Between a stacker's body and the control box on its mast, the moving mast lies open to anyone's hands. Close this gap, but let a mechanic look in for the daily check.

Datum: the plane of the two mast rails' rear edges, the truck's middle and the floor.

- The rails' outer sides stand at ±330 mm. Each has M5 threads 8 mm in front of the plane, at heights 915 and 1,240.
- The moving rails, with their outer sides at ±274 mm, and their cross ties come within 4 mm of the plane, from the front.
- The body's bulkhead ends at height 872, with its front face 25 mm behind the plane. Beside the rails the body is open on top, down to a fixed cross tie that fills these 25 mm up to height 835.
- The box's floor is at 1,297 and reaches ±300 mm sideways. The corners beside it are open too.
- Two cable glands, 28 mm across, hang 22 mm below the box, 19 mm behind the plane, at 222 and 253 mm to the left as seen from the forks.
- Openings follow ISO 13857.
- 150 a year.

One sheet can wrap the back of the mast from rail to rail, so I laser-cut and bend it from 1.5 mm DC01 and powder-coat it. Its two flanges lie on the rails' outer sides and take the four M5 screws.

The face stands 25 mm behind the datum plane, 29 mm from the moving ties. ISO 13857 asks for 20 mm behind slots up to 8 mm wide, so 8 mm slots are safe here. Sixty-four of them, each 138 mm long, let the mechanic see in.

The face runs from 880 to 1,293 mm, 8 mm over the bulkhead and 4 mm under the box. A notch 63 mm wide clears both glands, which fill it. At each end of the top edge a 24 mm tab folds forwards at the height of the box's floor and closes the open corner beside it.

The bottom corners need closing too. With straight flanges, a gap 25 mm wide and 45 mm high between rail and bulkhead would let fingers in from the side, 56 mm from the moving rails, where ISO 13857 asks for 200 mm. So each flange has a tongue down to height 838, from the flange's front edge to 23 mm behind the datum plane. It leaves 3 mm over the cross tie and 2 mm before the bulkhead, too little for a fingertip. The guard therefore goes in over the bulkhead and down, before the box is fitted, and comes out only with the box off.

CAD program (build123d, mm):

```python
"""Mast guard. Slotted sheet that keeps hands out of the mast.

x points backwards, and the plane of the rails' rear edges is at x = 104; y points to the left as seen from the forks, z up from the floor."""

import math
from build123d import *

CLEAR = {3: 3.4, 4: 4.5, 5: 5.5, 6: 6.6, 8: 9.0, 10: 11.0, 12: 13.5, 16: 17.5}  # ISO 273 medium
FRONT_X = 129
RAIL_D = 110
OUTER_X = 49
OUTER_Y = 330
OUTER_BACK = OUTER_X + RAIL_D / 2
GUARD_Z0, GUARD_Z1, GUARD_T, GUARD_SCREWS, GUARD_SCREW_X = 880, 1293, 1.5, (915, 1240), 96
GUARD_SLOTS_Z, GUARD_NOTCH, GUARD_TABS = 1075, (206, 269, 1270), (302, 326)  # the box's glands fill the notch, and the tabs close the corners beside the box
GUARD_TONGUE_X1, GUARD_TONGUE_Z0 = FRONT_X - 2, 838  # a tongue under each flange closes the corner between rail and bulkhead, down to the cross tie
BOX_Z0 = 1297
BOX_TOP = 1660


def outline(corners, plane=Plane.XY):
    """A face through corners (u, v), rounded where one is (u, v, radius)."""
    with BuildSketch(plane) as face:
        Polygon(*[corner[:2] for corner in corners], align=None)
        for u, v, radius in (corner for corner in corners if len(corner) > 2):
            fillet(face.vertices().sort_by_distance((u, v, 0))[0], radius)
    return face.sketch


def span(u0, u1, v0, v1, radius=0):
    """The corners of a rectangle."""
    return [(u, v, radius) if radius else (u, v) for u, v in ((u0, v0), (u1, v0), (u1, v1), (u0, v1))]


def beside(line, offset):
    """The line moved to its left by offset; bend radii follow."""
    ways = [(Vector(*b[:2]) - Vector(*a[:2])).normalized() for a, b in zip(line, line[1:])]
    moved = []
    for corner, before, after in zip(line, [ways[0], *ways], [*ways, ways[-1]]):
        middle = before + after
        point = Vector(*corner[:2]) + Vector(-middle.Y, middle.X) * (offset / (1 + before.dot(after)))
        moved.append((point.X, point.Y, *[radius - math.copysign(1, before.cross(after).Z) * offset for radius in corner[2:]]))
    return moved


def sheet_section(line, thickness, plane=Plane.XY):
    """The section of bent sheet that lies to the left of a line."""
    return outline([*line, *reversed(beside(line, thickness))], plane)


UP = (0, 0, 1)
BOTTOM = (Align.CENTER, Align.CENTER, Align.MIN)


def out(side):
    return (0, side, 0)


def facing(point, way):
    """A place at point whose z axis is way; its x axis is as near to x as can be, or else to y."""
    way = Vector(way).normalized()
    guide = Vector(0, 1, 0) if abs(way.X) > 0.9 else Vector(1, 0, 0)
    return Plane(origin=point, x_dir=guide - way * guide.dot(way), z_dir=way).location


def rods(points, way, diameter, length, mode=Mode.ADD):
    """Round bosses that stand on points."""
    with Locations(*[facing(point, way) for point in points]):
        Cylinder(diameter / 2, length, align=BOTTOM, mode=mode)


def holes(points, way, diameter, depth):
    """Holes that go in at points."""
    rods(points, way, diameter, depth, Mode.SUBTRACT)


def slab(corners, z0, z1, mode=Mode.ADD, plane=Plane.XY):
    """An outline extruded between two heights."""
    extrude(outline(corners, plane.offset(z0)), amount=z1 - z0, dir=plane.z_dir, mode=mode)


half, face = OUTER_Y + GUARD_T, FRONT_X + GUARD_T
with BuildPart() as guard:
    extrude(sheet_section([(88, -half), (face, -half, 3), (face, half, 3), (88, half)], GUARD_T, Plane.XY.offset(GUARD_Z0)), amount=GUARD_Z1 - GUARD_Z0, dir=UP)
    for y in (-half, OUTER_Y):  # the tongues end short of the bends
        slab(span(88, GUARD_TONGUE_X1, y, y + GUARD_T), GUARD_TONGUE_Z0, GUARD_Z0)
    for y in (GUARD_TABS[1], -GUARD_TABS[0]):
        tab = sheet_section([(face, GUARD_Z1), (face, BOX_Z0, 3), (OUTER_BACK + 2, BOX_Z0)], GUARD_T, Plane.XZ.offset(-y))
        extrude(tab, amount=GUARD_TABS[1] - GUARD_TABS[0], dir=out(-1))
    slab(span(*GUARD_NOTCH, BOX_TOP, 6), FRONT_X, face, Mode.SUBTRACT, Plane.YZ)
    with BuildSketch(Plane.YZ.offset(FRONT_X)), Locations((0, GUARD_SLOTS_Z)), GridLocations(150, 22, 4, 16):
        Rectangle(138, 8)  # ISO 13857, for 20 mm to what moves
    extrude(amount=GUARD_T, mode=Mode.SUBTRACT)
    holes([(GUARD_SCREW_X, -half, z) for z in GUARD_SCREWS], out(1), CLEAR[6], 2 * half)

result = guard.part
```
